- Carries both brush motors of a floor scrubber and hangs from the chassis links. 2,000 a year.
- Datum: midpoint between the brush axes; x sideways, y rearward.
- Motors at x ±116, y 0: pilot 40 across and 6 long, four M6 screws on an 80 circle, driven from below.
- Brushes below, 228 across, with curved splash guards at 123 radius round their front and outer sides.
- Link lugs, 6 thick, stand on top at x ±40.7, from y -3 to 63.
- A lifting eye, M6, at x 0, y 50.
- One water nipple, M10 x 1, 66 ahead of each brush axis.
- Each brush takes 4.5 N m, 9 N m at peak.
- Worst lift: 600 N at the eye with both brushes snagged.
- Constantly wet with detergent.

A flat plate suits this job, because every neighbour seats on its top or underside. It is 6 mm stainless 304, laser cut, with threads tapped in a jig and passivated after the lugs and guards are welded on.

Two discs of 123 mm radius follow the splash guards. They overlap in the middle, but their common neck is only 82 mm long and ends 41 mm behind the brush axes, so the lifting eye at 50 mm would miss it. A 130 mm long web fills the neck and carries the eye.

With 600 N at the eye and the brushes snagged, the middle bends under 300 x 116 = 35 N m. The 124 mm left beside the eye's hole gives 47 MPa.

The motor holes are 40.5 mm, just over the pilots, and the thickness equals the pilot's length. The nipples screw straight into the plate.

The part in build123d (millimetres):

```python
"""Deck plate. The brief's datum, midway between the brush axes, lies at x = 0, y = 155 here; the plate's underside is at z = 73."""

import math
from build123d import *

SIDES = (-1, 1)
HIGH = (Align.CENTER, Align.CENTER, Align.MAX)
CUT = Mode.SUBTRACT
CLEAR = {3: 3.4, 4: 4.5, 5: 5.5, 6: 6.6, 8: 9, 10: 11}  # clearance holes


def both(*points):
    """Each point and its mirror image across x."""
    return [(s * p[0], *p[1:]) for p in points for s in SIDES]


def circle_of(radius, count, start=0, centre=(0, 0)):
    return [(centre[0] + radius * math.cos(a), centre[1] + radius * math.sin(a)) for a in (math.radians(start + 360 * k / count) for k in range(count))]


def top(z):
    return Plane.XY.offset(z)


def shifted(plane, u, v, height=0):
    return Plane(plane.location * Pos(u, v, height))


BRUSHES = both((116, 155))
DECK_Z = 73
DECK_TOP = 79
DECK_R = 123
MOTOR_SCREWS, NOZZLE_AT = circle_of(40, 4, 45), (0, -66)
DECK_ROPE_Y, ROPE_Y = ROPE_YS = (205, 385)


def bore(planes, points, d, depth=None, above=0):
    """Holes into one plane or several: to a depth, or through a wall that lies there."""
    depth, above = (depth, above) if depth else (11, 7)
    with Locations([plane.location * Pos(u, v, above) for plane in (planes if isinstance(planes, list) else [planes]) for u, v in points]):
        Cylinder(d / 2, depth + above, align=HIGH, mode=CUT)


with BuildPart() as plate:
    with BuildSketch(top(DECK_Z)) as plan:
        with Locations(BRUSHES):
            Circle(DECK_R)
        with Locations((0, BRUSHES[0][1])):
            Rectangle(100, 130)
        fillet([v for v in plan.vertices() if abs(v.X) < 50], 12)
    extrude(amount=DECK_TOP - DECK_Z)
    faces = [shifted(top(DECK_TOP), *spot) for spot in BRUSHES]
    bore(faces, [(0, 0)], 40.5)
    bore(faces, MOTOR_SCREWS, CLEAR[6])
    bore(faces, [NOZZLE_AT], 10)
    bore(top(DECK_TOP), [(0, DECK_ROPE_Y)], 6)

result = plate.part
```
